A small three-wheeled cart has a welded frame with two rails on each side, one above the other, both 25 mm wide. We need the upright that joins them near each end, four a year. The lower rail's top face is the datum and the upper rail's underside is 199 mm above it. One upright may have to bear the whole cart, 80 kg, when a corner is jacked. The front pair also takes a 25 mm brace on its front face, centred 22 mm above the datum and rising forward at 51°, which pushes with up to 1,000 N. The frame is powder-coated after welding and lives indoors.

The post only has to fill a 199 mm gap and give the welder a flush joint on 25 mm rails, so I saw it square from 25 × 25 × 1.5 mm tube in S235. The section has 132 mm² of steel at its weakest, beside the vent. The whole cart on one post is 785 N / 132 = 5.9 MPa. The brace pushes forward and back with 1,000 × cos 51° = 630 N close to the lower end, which bends the post by about 12 N·m, or 12 MPa. Strength therefore doesn't set the size; matching the rails does, since equal widths keep the frame's faces flush.

Both ends are closed by the rails. I drill one 4 mm vent at mid-length, through one wall. Without it, air heated by the last weld would blow out through the molten bead.

The part in CadQuery (millimetres):

```python
"""Frame post, drawn lying down: x = 0 is its lower end, on the lower rail's top face, x runs up the post and +z is its rear face."""

import cadquery as cq

TUBE, TUBE_WALL, TUBE_CORNER = 25, 1.5, 2
FRAME_BOTTOM = 140
FRAME_TOP = 389

long = FRAME_TOP - FRAME_BOTTOM - 2 * TUBE
size = TUBE
wall = TUBE_WALL

bore = (
    cq.Workplane("YZ")
    .rect(size - 2 * wall, size - 2 * wall)
    .extrude(long)
    .edges("|X")
    .fillet(TUBE_CORNER - wall)
)

tube = (
    cq.Workplane("YZ")
    .rect(size, size)
    .extrude(long)
    .edges("|X")
    .fillet(TUBE_CORNER)
    .cut(bore)
)

vent = cq.Workplane("XY", origin=(long / 2, 0, size / 2)).circle(4 / 2).extrude(-wall)

result = tube.cut(vent)
```
